The forearm of a splash-proof robot carries three drives on a plate, and this part houses them. Heights count from the sealing rim, lengths from the elbow axis toward the wrist. The elbow motor, 40 mm square, reaches 112 mm high at zero. A lifting bridge, 44 mm wide, spans 64 to 172 mm and rises to 331 mm, its screw at 80 mm to 365 mm. At 150 mm an 18 mm mast passes out through the top, and needs a flat seat there for a ring with four M3 screws on a 31 mm circle.

A fixed panel, 75 × 60 mm, from 30 mm behind the elbow to 45 mm ahead, comes up through the top; its gasket presses upward at 159 mm. M3 screws from below the plate hold the rim on a 3 mm gasket, squeezed to 2 mm. Dealers lift the part off often. 500 a year, and an unsealed sister robot uses it too.

A closed hood of this height, with a tower, a deck and a collar, would need many joints in sheet metal. Moulded in flame-retardant ABS it is one piece without a seam, and the sister robot helps to pay for the tool.

Every opening faces the way the mould opens. The panel's window, the collar's 27.4 mm hole and the insert holes are all formed by the core, so there are no slides. The sides lean 2.2° and the ends 1°, and the wall is 3 mm.

The roof follows the contents: a deck at 162 mm over the elbow motor, a tower to 394 mm over the screw, and a sloping shoulder with a collar at 335 mm round the mast. A bead 11 mm high stiffens the rim. It is cored from below against sink marks, with bosses left for eight threaded inserts, since threads in ABS would wear from repeated opening.

The part in CadQuery (millimetres):

```python
"""Cover. The origin is on the elbow axis at the rim, with z up; the wrist lies toward -x, so the brief's lengths are negative here."""

import math
import cadquery as cq


def spaced(count, first=0):
    return [first + 360 * k / count for k in range(count)]


def tan(degrees):
    return math.tan(math.radians(degrees))


ARM2 = 150
CLEAR = {3: 3.4, 4: 4.5, 5: 5.5, 8: 9}
COVER_WALL, COVER_HALF, COVER_NOSE, COVER_REAR = 3, 44, -194.5, 40
NOSE_R, REAR_R, BLENDS, SIDE_LEAN, DRAFT = 30, 12, (2.8, 1), 2.2, 1  # blends outside and inside
DECK_H, TOWER_H, TOWER_FRONT, TOWER_REAR = 162, 394, -103.5, -54
CREASE, CREASE_STEP = [(-106.5, 250), (-116, 180), (-137, 137), (-163, 100), (-183, 76), (-200, 61)], 1.8
SHOULDER = [(40, -192, 28), (120, -190.5, 27), (190, -188.5, 25.5), (262, -185, 23.5), (322, -179.5, 22), (350, -176, 21)]  # height, front, corner
SHOULDER_H, SHOULDER_SLOPE = 328, 16
COLLAR_D, COLLAR_H, COLLAR_HOLE, COLLAR_PCD, COLLAR_TURNS = 45, 335, 27.4, 31, spaced(4, 45)
BEAD, BEAD_H, BEAD_R, BEAD_GROOVE = 5.5, 11, 4, (0.2, 2.8, 7.5)  # the groove cores the bead from below
RIM_LINE = COVER_HALF + 1.3
COVER_BOLTS = [(x, s * y) for x, y in ((-186.6, 36.1), (-112, RIM_LINE), (-58, RIM_LINE), (23, RIM_LINE)) for s in (-1, 1)]
INSERT_D = 4
INSERT_HOLE = 7
BOSS_L = 10
PANEL_FRONT = -45
PANEL_REAR = 30
PANEL_HALF = 30
PANEL_R = 5
WINDOW_PLAY = 0.4


def hull(grow):
    """The cover's outline at its rim, grown all round."""
    nose, rear = COVER_NOSE - grow, COVER_REAR + grow
    return (
        cq.Sketch()
        .push([((nose + rear) / 2, 0)])
        .rect(rear - nose, 2 * (COVER_HALF + grow))
        .reset()
        .vertices("<X")
        .fillet(NOSE_R + grow)
        .reset()
        .vertices(">X")
        .fillet(REAR_R + grow)
        .reset()
    )


def cover_form(inset):
    """The cover as one solid; set in by the wall, the room inside it."""
    half = lambda h: COVER_HALF - inset - h * tan(SIDE_LEAN)
    deck, top, lean = DECK_H - inset, TOWER_H - inset, math.radians(SIDE_LEAN)
    crown = half(top) * math.cos(lean) / (1 - math.sin(lean))
    spring = top - crown * (1 - math.sin(lean))
    nose, rear, back, blend = COVER_NOSE + inset, COVER_REAR - inset, TOWER_REAR - inset, BLENDS[bool(inset)]

    rows = []
    for h, front, r in SHOULDER:
        x0, x1 = front + inset, TOWER_FRONT + 12
        row = (
            cq.Sketch()
            .push([((x0 + x1) / 2, 0)])
            .rect(x1 - x0, 2 * (half(h) - CREASE_STEP))
            .reset()
            .vertices("<X")
            .fillet(r - inset)
            .reset()
        )
        rows.append(row.faces().val().outerWire().moved(cq.Location(cq.Vector(0, 0, h))))
    slope = cq.Plane(
        origin=(-ARM2, 0, SHOULDER_H - inset),
        xDir=(1, 0, tan(SHOULDER_SLOPE)),
        normal=(-tan(SHOULDER_SLOPE), 0, 1),
    )
    shoulder = (
        cq.Workplane(obj=cq.Solid.makeLoft(rows))
        .cut(cq.Workplane(slope).rect(200, 200).extrude(100))
        .faces(">Z")
        .edges("not >X")
        .fillet(blend)
    )
    collar = (
        cq.Workplane("XY", origin=(-ARM2, 0, COLLAR_H - 25))
        .circle(COLLAR_D / 2 - inset)
        .extrude(25 - inset, taper=DRAFT)
    )
    shoulder = shoulder.union(collar)

    side = cq.Workplane("XZ", origin=(0, COVER_HALF + 1, 0))
    profile = (
        side.polyline([
            (nose, 0), (rear, 0), (rear - deck * tan(DRAFT), deck), (back, deck),
            (back - (top + 1 - deck) * tan(DRAFT), top + 1),
            (-ARM2, top + 1), (-ARM2, deck), (nose + deck * tan(DRAFT), deck),
        ])
        .close()
        .extrude(2 * (COVER_HALF + 1))
    )
    form = (
        cq.Workplane("YZ", origin=(nose, 0, 0))
        .moveTo(-half(spring), spring)
        .lineTo(-half(0), 0)
        .lineTo(half(0), 0)
        .lineTo(half(spring), spring)
        .threePointArc((0, top), (-half(spring), spring))
        .close()
        .extrude(-2 * nose)
        .intersect(profile)
    )
    for end, r in ((-1, NOSE_R), (1, REAR_R)):
        form = (
            form.edges()
            .filter(lambda e: e.geomType() == "LINE" and e.BoundingBox().zmin < 1 < e.Center().z and e.Center().x * end > 0)
            .fillet(r - inset)
        )
    # the deck's rim and the tower's rear edges, without the corner between deck and tower
    form = (
        form.edges()
        .filter(lambda e: e.Center().z > deck - 0.1 and e.Center().x > back - 10)
        .filter(lambda e: not (abs(e.Center().x - back) < 0.1 and e.Center().z < deck + 0.1))
        .fillet(blend)
    )

    crease = [(x + inset * (1 - k / 12), h - inset * k / 7) for k, (x, h) in enumerate(CREASE)]
    face = (crease[0][0] - TOWER_FRONT - inset, crease[0][1] - top - 2)
    front_cut = (
        cq.Workplane("XZ", origin=(0, COVER_HALF + 1, 0))
        .moveTo(TOWER_FRONT + inset, top + 2)
        .lineTo(*crease[0])
        .spline(crease[1:], tangents=[face, (-1, -0.8)], includeCurrent=True)
        .lineTo(crease[-1][0], top + 2)
        .close()
        .extrude(2 * (COVER_HALF + 1))
    )
    form = form.cut(front_cut).union(shoulder)
    if not inset:
        bead = (
            cq.Workplane("XY")
            .placeSketch(hull(BEAD))
            .extrude(BEAD_H, taper=DRAFT)
            .faces(">Z")
            .edges()
            .fillet(BEAD_R)
        )
        form = form.union(bead)
    return form


def cover_room():
    """All that the mould's core forms: the room, the panel's window, the collar's hole, the bead's groove and the holes of the inserts."""
    inner, outer, deep = BEAD_GROOVE
    slot = (
        cq.Workplane("XY")
        .placeSketch(hull(outer))
        .extrude(deep, taper=DRAFT)
        .cut(cq.Workplane("XY").placeSketch(hull(inner)).extrude(deep, taper=-DRAFT))
        .faces(">Z")
        .edges()
        .fillet(BLENDS[1])
        .cut(cq.Workplane("XY").pushPoints(COVER_BOLTS).circle(BOSS_L / 2).extrude(deep))
    )
    window = (
        cq.Workplane("XY", origin=((PANEL_FRONT + PANEL_REAR) / 2, 0, DECK_H - COVER_WALL))
        .rect(PANEL_REAR - PANEL_FRONT + 2 * WINDOW_PLAY, 2 * (PANEL_HALF + WINDOW_PLAY))
        .extrude(COVER_WALL)
        .edges("|Z")
        .fillet(PANEL_R + WINDOW_PLAY)
    )
    collar = cq.Workplane("XY", origin=(-ARM2, 0, COLLAR_H - COVER_WALL))
    opening = collar.circle(COLLAR_HOLE / 2).extrude(COVER_WALL)
    for turn in COLLAR_TURNS[:2]:
        # notches for the ring's screws
        opening = opening.union(collar.slot2D(COLLAR_PCD + CLEAR[3], CLEAR[3], turn).extrude(COVER_WALL))
    inserts = cq.Workplane("XY").pushPoints(COVER_BOLTS).circle(INSERT_D / 2).extrude(INSERT_HOLE)
    return cover_form(COVER_WALL).union(window).union(opening).union(slot).union(inserts)


result = cover_form(0).cut(cover_room())
```
